To tension a toothed belt, a robot's roll motor must shift a little before it is screwed tight, and this plate joins the motor to the belt's case. With the motor's axis as datum, the motor has a 60 mm square flange, a 50 mm spigot 3 long, and clearance holes for four M4 screws on a 70 circle at 45°; the case has four M4 threads at ±22 mm along the belt and ±40 across it, which must be reached with the motor in place. Torque is 0.64 N m, motor weight 1.6 kg, coolant mist is about, and the yearly need is 1,200.

Nothing here calls for more than a flat plate with holes, so it is laser cut from 5 mm mild steel and zinc plated against the mist.

The thickness has two reasons. It has room for seven turns of M4 thread for the motor's screws, and it hides the 3 mm spigot. The centre hole is 50.4 mm, a loose fit, since the belt's tension sets the motor's final place anyway.

For that, the four holes toward the case are slots, 7.5 long and 4.5 wide, along the belt. A 4 mm screw can move (7.5 - 4) / 2 = 1.75 mm either way from the middle.

The slots lie 40 mm from the axis and the motor's side only 30. A screw head of 7 mm therefore clears the motor by 6.5 mm, and a key reaches it straight. An outline of 60 x 94 with round corners covers both patterns and is no wider than the motor.

CAD program (FreeCAD, mm):

```python
"""Roll motor plate."""

import FreeCAD as App
import Part
from FreeCAD import Vector
from math import cos, radians, sin


def polar(r, angle):
    return r * cos(radians(angle)), r * sin(radians(angle))


def circle_of(count, d, first=0):
    return [polar(d / 2, first + 360 * k / count) for k in range(count)]


def corners_of(width, height):
    return [(i * width / 2, j * height / 2) for i, j in ((1, 1), (-1, 1), (-1, -1), (1, -1))]


def slot(length, width):
    r = width / 2
    x = length / 2 - r
    edges = [
        Part.LineSegment(Vector(-x, -r, 0), Vector(x, -r, 0)).toShape(),
        Part.Arc(Vector(x, -r, 0), Vector(x + r, 0, 0), Vector(x, r, 0)).toShape(),
        Part.LineSegment(Vector(x, r, 0), Vector(-x, r, 0)).toShape(),
        Part.Arc(Vector(-x, r, 0), Vector(-x - r, 0, 0), Vector(-x, -r, 0)).toShape(),
    ]
    return Part.Face(Part.Wire(edges))


WRIST_MOTOR_SPIGOT, WRIST_MOTOR_CIRCLE, WRIST_MOTOR_SCREW = 50, 70, 4  # the roll motor has the same flange, spigot and screws

MOTOR_PLATE_THICK, ROLL_PLATE_SLOTS = 5, corners_of(44, 80)
WIDTH, HEIGHT = 60, 94

plate = Part.makeBox(WIDTH, HEIGHT, MOTOR_PLATE_THICK, Vector(-WIDTH / 2, -HEIGHT / 2, 0))
plate = plate.makeFillet(5, [e for e in plate.Edges if e.BoundBox.ZLength > MOTOR_PLATE_THICK / 2])

depth = MOTOR_PLATE_THICK + 2
cuts = [Part.makeCylinder((WRIST_MOTOR_SPIGOT + 0.4) / 2, depth, Vector(0, 0, -1))]
for x, y in circle_of(4, WRIST_MOTOR_CIRCLE, 45):
    cuts.append(Part.makeCylinder(WRIST_MOTOR_SCREW / 2, depth, Vector(x, y, -1)))
for x, y in ROLL_PLATE_SLOTS:  # the slots set the belt's tension
    cuts.append(slot(7.5, 4.5).translated(Vector(x, y, -1)).extrude(Vector(0, 0, depth)))

result = plate.cut(cuts)
Part.show(result)
```
